Please design the left half of the body of a small hand-launched drone; 2,000 a year. Datum is the nose, belly and centre plane: y aft, z up, x left. It meets the right half at x 0.

Together they hold:
- a 20 mm tail boom on z 31, from y 470 aft
- a 3 mm motor bulkhead, front face at y 561, from z 120 to 190, pushed forward with 17 N
- a 3 mm equipment deck, underside at z 46, from y 27 to 384
- two 3 mm plywood formers round the boom, front faces at y 480 and 595.5, and a 3 mm pin across it at y 488.5, 76 mm long
- a 19 mm square nose camera, front at y 14, on z 75
- a 32 mm square satellite receiver at y 456, on a floor at z 194
- the hatch latch's 3 mm catch plate, front face at y 372, from z 180 to 199.5

Through the side pass wing joiners of 12 mm (y 395, z 167) and 8 mm (y 470, z 166), and a 12 mm push button (y 335, z 120). The stub for the wing ends at x 61 under a 3 mm plywood rib, and also takes an 8 mm screw spacer (y 342, z 165) and a 22 x 9 mm socket (y 420, z 167). A hatch opening 82 mm wide runs from y 150 to 368. A lens with a 36 mm rim looks down at y 218. A speed controller inside needs air.

The thrower grips the 2.2 kg drone at y 385 to 460. It lands on grass, on a 0.3 mm film whose underside is z 0. The propeller starts at y 622. Keep it light.

Light, cheap and kind to a belly landing points to moulded foam. Parting on the centre plane lets the whole inside be formed by one core, so ledges and frames cost nothing extra. Frames, struts, dam and bosses stand up to 58 mm deep along the pull, though, and with straight sides they would drag on the core. So they have 1° of draft a side, which makes them up to 1 mm thicker a side at the wall than the sizes given here. The wall is 4.5 mm.

The deck rests on a ledge 5 mm thick that laps 5 mm under it. Ahead of the bulkhead stands a 6 mm foam shoulder, so thrust presses the plywood against foam and doesn't pull on glue. Three frames, 5 mm thick, each with a strut across at z 94 to 106, keep the sides from caving in under the thrower's fingers. Struts as thin as the frames would fail at that. At a foam stiffness of 10 N/mm² and with both ends held, a strut 12 x 5 mm and 88 mm long buckles at 4π² x 10 x 125 / 88² = 6.4 N, so three carry 19 N. Just holding 2.2 kg by the sides, at a friction of 0.5, takes 22 N a side, and the throw takes more: to reach 9 m/s over 1.2 m the hand pushes with 2.2 x 9² / (2 x 1.2) = 74 N, which with the weight makes 77 N, and at that friction 77 N a side. So in both halves the struts reach further aft than the frames and are 20 mm thick: they buckle at 147 N each, and crush first, at 240 mm² x 0.15 N/mm² = 36 N each or 108 N together.

The lens port is 42 mm across, which leaves 3 mm round the rim. A dam 4 mm thick and a 6 mm drain ahead of it catch what comes in with the air. The air inlet is 28 x 12 mm under the chin, and the outlet 36 x 18 mm below the motor. Six tapered pegs, 5 mm across and 2.5 mm high, line up the halves for gluing. The pod ends at y 603, clear of the blades. The thrower's fingers are not clear of them: the 9 inch propeller turns about z 166, 162 mm behind the grip, and beside the pod it sweeps all above z 70, so it can strike the hand as the drone leaves it. The autopilot's designer is therefore asked to keep the motor off until 0.5 s after the autopilot senses the throw. The throw lasts 2 x 1.2 / 9 = 0.27 s, and at 9 m/s the blades are past the whole grip 0.03 s later.

The part in CadQuery (millimetres):

```python
"""Pod left."""

import math
import cadquery as cq

PLY = 3
BOND = 0.1  # glue line round what is set into foam
DRAFT = 1.5
CORE_DRAFT = 1  # of what stands on the side wall, along the core's pull
RIB = 3.5
LAND = 4
POD_WALL = 4.5
POD_ROWS = [(0, 10, 65, 85), (4, 19, 57, 94), (12, 28, 48, 103), (33, 39, 32, 120), (60, 47, 20, 135),
            (100, 56, 8, 153), (150, 63, -1, 170), (200, 66, -3, 182), (250, 67, -3, 191), (300, 66, -3, 197),
            (372, 63, -3, 200), (470, 57, -1, 200), (537, 51, 4, 199), (568, 46, 7, 198), (605, 34, 12, 197)]
POD_FULL, POD_WAIST = 3, 0.43  # superellipse power, and the height of the widest line
POD_TOP, POD_BACK, POD_END = 200, 568, 603
STEP_TOP, STEP_END = 72, 54  # deck behind the motor wall
POD_PEGS = [(23, 53), (23, 97), (140, 7), (415, 193), (440, 7), (520, 192)]
PEG_D, PEG_H, PEG_BOSS = 5, 2.5, 12
INLET_FROM, INLET_TO, INLET_SIZE = (0, 50, 7), (0, 112, 33), (28, 12)  # cooling air
OUTLET_Z, OUTLET_SIZE = 85, (36, 18)
GUARD_T = 0.3
FRAME_YS, FRAME_HALF, FRAME_TOP, STRUT_ZS = (387, 421, 455), 44, 159, (94, 106)  # frames with a cross strut where the hand grips
STRUT_T = 20  # under 14 they buckle or crush in the throw
DAM_Y, DAM_TOP, DRAIN_D = 189, 24, 6  # stops what the inlet scoops up short of the lens
DRAIN_Y = DAM_Y - DRAIN_D / 2 - 1
HATCH_LINE = [(121, 167), (138, 153), (255, 169.5), (372, 181)]  # its seat, seen from the side
HATCH_BACK = HATCH_LINE[-1][0]
MOUTH_HALF = 41
MOUTH_FRONT = 150
MOUTH_BACK = 368
TONGUE_TIP = 118
TONGUE_TOP = 146
TONGUE_LAND = (TONGUE_TIP, 125)  # holds the tongue down, under the hatch's front edge so that the hatch can tip open
NOTCH_AT, NOTCH_D, NOTCH_Z = (49.5, 326), 16, 181.5  # finger notches
BOLT_W = 10
BOLT_NOSE = 3.5
BOLT_TOP = -6
BOLT_DROP = 15.5
CATCH_W, CATCH_H, CATCH_TAB, CATCH_Z, CATCH_PLAY = 32, 15, 18, 195, 0.5
WING_Z, EDGE = 160, 3
PANEL_ROWS = [(0, 305, 559, 30, 7.5, 0), (790, 323, 553, 27, 7, 0)]
FLAT_AT, FLAT_RISE = (318, -7), 1.25  # the flat of the underside
ROOT_X = 64  # where the pod's rib meets the wing's
STUB_END = 537
MAIN_AT = (395, 7)
MAIN_D = 12
REAR_AT = (470, 6)
REAR_D = 8
HOLD_AT = (342, 5)
HOLD_D = 8
LINK_AT = (420, 7)
LINK_SIZE = (22, 9)
LINK_FLANGE, LINK_FLOAT = (27, 13, 1.5), 0.6  # the socket floats behind its rib, so that the joiners alone carry the wing
BOOM_D = 20
BOOM_Z = 31
BOOM_FRONT = 470
SEAT_TOP, FORMER_YS = 52, (480, POD_END - POD_WALL - PLY)  # the boom's seat in the pod
BOOM_PIN_D = 3
POD_PIN_Y = 488.5
POD_PIN_L = 76
CHANNEL_W = 6
MOTOR_Z = 166
FIREWALL_Y, FIREWALL_SIDE = 561, [(38, -46), (36, -16), (30, 10), (22, 24)]
SHOULDER_T, SHOULDER_SIDE = 6, [(32, -40), (30, -16), (25, 10), (22, 21)]  # the foam ahead of it that takes the thrust
PHASE_Z, PHASE_SLOT = 134, (16, 9)
MOUNT_SIDE = [(21, -21), (32, -9), (32, 9), (21, 21)]
DECK_Z, LEDGE_T, LEDGE_LAP = 46, 5, 5
DECK_TOP = DECK_Z + PLY
CAMERA_PLATE_SIDE = [(22, 27), (33, 50), (43, 100), (45, 151), (47, 255)]  # runs forward under the battery tray, into the nose
SHELF_SIDE = [(57, 257), (53, 384)]
CAMERA_Y = 218
PORT_D = 42
EYE, EYE_Y, EYE_Z, EYE_LENS = 19, 14, 75, 14  # nose camera
SWITCH_AT = (335, 120)
SWITCH_D = 12
GPS_Y = 456
GPS_FLOOR = 194
HOLDER = 32


def aft(y, z):
    """A workplane across the pod that faces aft, with y up."""
    return cq.Workplane(cq.Plane((0, y, z), (-1, 0, 0), (0, 1, 0)))


def spread(s):
    """Half thickness of a NACA four-digit section of unit thickness, at the fraction s of its chord."""
    return 5 * (0.2969 * math.sqrt(s) - 0.126 * s - 0.3516 * s ** 2 + 0.2843 * s ** 3 - 0.1036 * s ** 4)


def foil_height(row, s, side):
    thick, camber, rise = row[3:]
    mean = camber * (1 - ((s - 0.4) / (0.4 if s < 0.4 else 0.6)) ** 2)
    return rise + mean + side * (thick * spread(s) + EDGE / 2 * s)


def foil(row):
    """Points round the aerofoil of one row, which has a blunt trailing edge."""
    lead, trail = row[1:3]
    points = []
    for k in range(-8, 9):
        s = (k / 8) ** 2
        points.append((lead + s * (trail - lead), foil_height(row, s, 1 if k > 0 else -1)))
    return points


def panel_row(x):
    inner, outer = PANEL_ROWS
    return tuple(a + (b - a) * x / outer[0] for a, b in zip(inner, outer))


def faired(rows, count):
    """Rows at even steps, on curves that pass through the given ones without overshoot."""
    steps = [math.hypot(b[0] - a[0], 3 * (b[1] - a[1])) for a, b in zip(rows, rows[1:])]
    rates = [[(v - u) / h for u, v in zip(a, b)] for a, b, h in zip(rows, rows[1:], steps)]
    inner = [[2 * p * q / (p + q) if p * q > 0 else 0 for p, q in zip(a, b)] for a, b in zip(rates, rates[1:])]
    slopes = [rates[0], *inner, rates[-1]]
    for i in range(count):
        s, k = i * sum(steps) / (count - 1), 0
        while k < len(steps) - 1 and s > steps[k]:
            s, k = s - steps[k], k + 1
        t, h = s / steps[k], steps[k]
        yield [(1 + 2 * t) * (1 - t) ** 2 * a + t * (1 - t) ** 2 * h * p + t * t * (3 - 2 * t) * b + t * t * (t - 1) * h * q
               for a, b, p, q in zip(rows[k], rows[k + 1], slopes[k], slopes[k + 1])]


def hull(rows, full, waist=0.5, count=24):
    """A body lofted along y through superellipses."""
    sections = []
    for y, half, low, high in faired(rows, count):
        mid, points = low + waist * (high - low), []
        for k in range(24):
            c, s = -math.cos((k + 0.5) * math.pi / 12), math.sin((k + 0.5) * math.pi / 12)
            r = (abs(c) ** full + abs(s) ** full) ** (-1 / full)
            points.append(cq.Vector(half * r * c, y, mid + r * s * (high - mid if s > 0 else mid - low)))
        sections.append(cq.Wire.assembleEdges([cq.Edge.makeSpline(points, periodic=True, parameters=list(range(25)))]))
    return cq.Workplane(obj=cq.Solid.makeLoft(sections))


def block(xs, ys, zs):
    """A box between two values on each axis."""
    return cq.Workplane(origin=(min(xs), min(ys), min(zs))).box(*(abs(b - a) for a, b in (xs, ys, zs)), centered=False)


def bar(d, start, end):
    """A cylinder from point to point."""
    way = cq.Vector(*end) - cq.Vector(*start)
    return cq.Workplane(obj=cq.Solid.makeCylinder(d / 2, way.Length, cq.Vector(*start), way))


def prism(outline, xs):
    """A side view, given as (y, z) corners, drawn out between two values of x."""
    return cq.Workplane("YZ", origin=(xs[0], 0, 0)).polyline(outline).close().extrude(xs[1] - xs[0])


def rounded(length, width, radius):
    """A rectangle with round corners."""
    return cq.Sketch().rect(length, width).vertices().fillet(radius)


def standing(ys, zs, start=-1):
    """A block on the left side wall. It has the given size at its inner end, and thickens toward the wall so that the core draws out."""
    (front, back), (low, high), reach = ys, zs, 70 - start
    grow = reach * math.tan(math.radians(CORE_DRAFT))
    length, height = back - front + 2 * grow, high - low + 2 * grow
    return (cq.Workplane(cq.Plane((70, front - grow, low - grow), (0, 1, 0), (0, 0, 1)))
            .wedge(length, reach, height, grow, grow, length - grow, height - grow, centered=False))


def boss(width, y, z):
    """A square boss on the left side wall, drafted in the same way."""
    return standing((y - width / 2, y + width / 2), (z - width / 2, z + width / 2))


def mirrored(side):
    """All corners of a symmetric outline, from the corners of one side."""
    return side + [(-x, y) for x, y in side[::-1]]


def both_sides(side, radius):
    """A symmetric outline with round corners, from the corners of one side."""
    return cq.Sketch().polygon([*mirrored(side), side[0]]).vertices().fillet(radius)


def wider(size, by):
    return tuple(v + by for v in size[:2])


def above_hatch_line(drop=0, gap=0):
    """All that lies over the hatch's seat, lowered by drop. A negative gap lengthens the front."""
    front, knee, middle, back = [(y, z - drop) for y, z in HATCH_LINE]
    return (cq.Workplane("YZ").moveTo(*knee).threePointArc(middle, back)
            .lineTo(back[0], 230).lineTo(front[0] + 2 * gap, 230).lineTo(front[0] + 2 * gap, front[1]).close()
            .extrude(80, both=True))


def catch_outline(play=0):
    """A plate whose shoulders lie under the roof, with a tab up to the top on which the bolt's ramp rides."""
    shoulder, tab = CATCH_W / 2 + play, CATCH_TAB / 2 + play
    return mirrored([(shoulder, -CATCH_H - play), (shoulder, play), (tab, play), (tab, POD_TOP - CATCH_PLAY - CATCH_Z + play)])


def wing_stub(start, end):
    """The wing's root section between two values of x, cut off square at its back."""
    y, z = FLAT_AT[0], WING_Z + FLAT_AT[1]
    flat = (cq.Workplane("YZ", origin=(0, y, z)).center(0, -10).rect(600, 20).extrude(90)
            .rotate((0, y, z), (1, y, z), FLAT_RISE))
    return (cq.Workplane("YZ", origin=(start, 0, WING_Z))
            .spline(foil(panel_row(ROOT_X)), parameters=list(range(17))).close().extrude(end - start)
            .cut(block((0, 90), (STUB_END, STUB_END + 100), (WING_Z - 50, WING_Z + 50)))
            .cut(flat))


def pod_form():
    """The outside of the left half, with its wing stub."""
    side = (prism([(-5, GUARD_T), (POD_END, GUARD_T), (POD_END, STEP_END), (POD_BACK, STEP_TOP), (POD_BACK, 220), (-5, 220)], (0, 80))
            .edges("|X").edges(cq.selectors.BoxSelector((0, POD_BACK - 1, STEP_END - 1), (80, POD_END + 1, STEP_TOP + 1)))
            .fillet(5))
    # drafted seat of the link's flange, from its mouth inward
    depth = 1 + LINK_FLANGE[2] + 2 * BOND
    grow = depth * math.tan(math.radians(DRAFT))
    seat = (cq.Workplane(cq.Plane((ROOT_X - PLY + 1, LINK_AT[0], WING_Z + LINK_AT[1]), (0, 1, 0), (-1, 0, 0)))
            .placeSketch(rounded(*wider(LINK_FLANGE, 2 * LINK_FLOAT + 2 * grow), 1 + grow))
            .extrude(depth, taper=DRAFT))
    return (hull(POD_ROWS, POD_FULL, POD_WAIST, 36)
            .intersect(side)
            .union(wing_stub(20, ROOT_X - PLY))
            .cut(above_hatch_line())
            .cut(block((-HOLDER / 2, HOLDER / 2 + BOND), (GPS_Y - HOLDER / 2 - BOND, GPS_Y + HOLDER / 2 + BOND), (GPS_FLOOR, 220)))
            .cut(seat)
            .cut(bar(NOTCH_D, (NOTCH_AT[0] - 4, NOTCH_AT[1], NOTCH_Z), (ROOT_X, NOTCH_AT[1], NOTCH_Z))))


def pod_frames():
    """Ribs up the sides under the wing, each with a strut across, and the shoulder round the firewall"""
    frames = (standing((FIREWALL_Y - SHOULDER_T, FIREWALL_Y + 2 * PLY), (MOTOR_Z + FIREWALL_SIDE[0][1] - LAND, 220))
              .cut(aft(FIREWALL_Y - 2 * SHOULDER_T, MOTOR_Z).placeSketch(both_sides(SHOULDER_SIDE, 4)).extrude(4 * SHOULDER_T)))
    for y in FRAME_YS:
        frames = frames.union(standing((y, y + LEDGE_T), (0, FRAME_TOP), FRAME_HALF))
        frames = frames.union(standing((y, y + STRUT_T), STRUT_ZS))
    return frames


def pod_bay():
    """The room inside the wall, less the ledges, bulkheads and bosses that are moulded on it"""
    across, back, end = (-70, 70), FIREWALL_Y + PLY, POD_END - POD_WALL
    edge = [(x - LEDGE_LAP, y) for x, y in [*CAMERA_PLATE_SIDE, *SHELF_SIDE]]
    ledge = (block(across, (0, SHELF_SIDE[-1][1]), (DECK_Z - LEDGE_T, DECK_Z))
             .cut(cq.Workplane().polyline(mirrored(edge)).close().extrude(DECK_TOP)))
    bay = (hull([(y, half - POD_WALL, max(low, GUARD_T) + POD_WALL, high - POD_WALL) for y, half, low, high in POD_ROWS[3:]], POD_FULL, POD_WAIST)
           .intersect(prism([(0, 0), (end, 0), (end, STEP_END - 3), (back, STEP_TOP - 3), (back, 220), (0, 220)], across))
           .cut(above_hatch_line(POD_WALL, -POD_WALL / 2)))
    for tool in [
            ledge,
            pod_frames(),
            prism([(TONGUE_LAND[0], 170), *[(y, TONGUE_TOP + BOND) for y in TONGUE_LAND], (HATCH_LINE[1][0], HATCH_LINE[1][1] - 2)], across),
            standing((NOTCH_AT[1] - NOTCH_D / 2 - 2, NOTCH_AT[1] + NOTCH_D / 2 + 2), (NOTCH_Z - NOTCH_D / 2 - LAND, 220), MOUTH_HALF - 1),  # the mouth trims it
            standing((DAM_Y, DAM_Y + LAND), (0, DAM_TOP)),
            boss(BOOM_PIN_D + 2 * RIB, POD_PIN_Y, BOOM_Z),
            standing((HATCH_BACK - 1, HATCH_BACK + 10), (CATCH_Z - CATCH_H - LAND, 220)),
            standing((GPS_Y - HOLDER / 2 - LAND, GPS_Y + HOLDER / 2 + LAND), (GPS_FLOOR - LAND, 220)),
            standing((FORMER_YS[0] + PLY + 0.45, FORMER_YS[0] + PLY + LEDGE_T), (0, SEAT_TOP)),  # its draft meets the former at the former's edge
            *[boss(PEG_BOSS, y, z) for y, z in POD_PEGS[2:]]]:
        bay = bay.cut(tool)
    return bay


def pod_hollows():
    """Equipment bay, seats, slots, ducts and wire ways"""
    duct = cq.Vector(*INLET_TO) - cq.Vector(*INLET_FROM)
    room = (
        pod_bay()
        .union(cq.Workplane(origin=(0, (MOUTH_FRONT + MOUTH_BACK) / 2, 110))  # mouth under the hatch
               .placeSketch(rounded(2 * MOUTH_HALF, MOUTH_BACK - MOUTH_FRONT, 10)).extrude(100))
        .union(cq.Workplane(origin=(0, 0, DECK_Z))
               .placeSketch(both_sides([(x + BOND, y - BOND) for x, y in CAMERA_PLATE_SIDE[:2]], 1)).extrude(PLY + BOND))
        .union(aft(HATCH_BACK, CATCH_Z).polyline(catch_outline(BOND)).close().extrude(PLY, both=True))
        .union(cq.Workplane(origin=(0, HATCH_BACK, POD_TOP)).box(CATCH_TAB + 2 * BOND, 2 * PLY, 4))
        .union(cq.Workplane(origin=(0, HATCH_BACK, POD_TOP + (BOLT_TOP - BOLT_DROP) / 2))
               .box(BOLT_W + 2, 2 * BOLT_NOSE + 4, BOLT_DROP + BOLT_TOP + 2))
        .union(bar(BOOM_D + BOND, (0, BOOM_FRONT - 5, BOOM_Z), (0, POD_END + 5, BOOM_Z)))
        .union(bar(BOOM_PIN_D + BOND, (-5, POD_PIN_Y, BOOM_Z), (POD_PIN_L / 2 + 0.5, POD_PIN_Y, BOOM_Z)))
        .union(aft(FIREWALL_Y, MOTOR_Z).placeSketch(both_sides(FIREWALL_SIDE, 6)).extrude(PLY))
        .union(aft(FIREWALL_Y + PLY, MOTOR_Z)
               .placeSketch(both_sides([(x + 0.3, y + math.copysign(0.3, y)) for x, y in MOUNT_SIDE], 5)).extrude(10))
        .union(cq.Workplane("XZ", origin=(0, POD_BACK + 1, PHASE_Z)).slot2D(*PHASE_SLOT).extrude(22))
        .union(cq.Workplane("XZ", origin=(0, POD_BACK + 1, OUTLET_Z)).placeSketch(rounded(*OUTLET_SIZE, 5)).extrude(22))
        .union(cq.Workplane(cq.Plane(INLET_FROM, (1, 0, 0), duct.toTuple()))
               .placeSketch(rounded(*INLET_SIZE, 4)).extrude(duct.Length))
        .union(bar(PORT_D, (0, CAMERA_Y, -10), (0, CAMERA_Y, 30)))
        .union(bar(DRAIN_D, (0, DRAIN_Y, -10), (0, DRAIN_Y, 15)))
        .union(bar(EYE_LENS + 0.4, (0, -5, EYE_Z), (0, EYE_Y, EYE_Z)))
        .union(cq.Workplane(origin=(0, EYE_Y + EYE, EYE_Z)).box(EYE + BOND, 2 * EYE, EYE + BOND))
        .union(bar(2 * CHANNEL_W, (0, GPS_Y, 170), (0, GPS_Y, POD_TOP)))
    )
    # through the wing stub
    for (y, z), d in ((MAIN_AT, MAIN_D + 0.5), (REAR_AT, REAR_D + 0.5), (HOLD_AT, HOLD_D + BOND)):
        room = room.union(bar(d, (0, y, WING_Z + z), (ROOT_X, y, WING_Z + z)))
    return room.union(cq.Workplane("YZ", origin=(0, LINK_AT[0], WING_Z + LINK_AT[1]))
                      .placeSketch(rounded(*wider(LINK_SIZE, 2 * LINK_FLOAT), 1)).extrude(ROOT_X))


half = (pod_form()
        .cut(pod_hollows())
        .cut(bar(SWITCH_D + BOND, (30, *SWITCH_AT), (80, *SWITCH_AT))))

# cones that stand out of the joint face
for y, z in POD_PEGS:
    peg = cq.Solid.makeCone(PEG_D / 2, PEG_D / 2 - 0.5, PEG_H, cq.Vector(0, y, z), cq.Vector(-1, 0, 0))
    half = half.union(cq.Workplane(obj=peg))

result = half
```
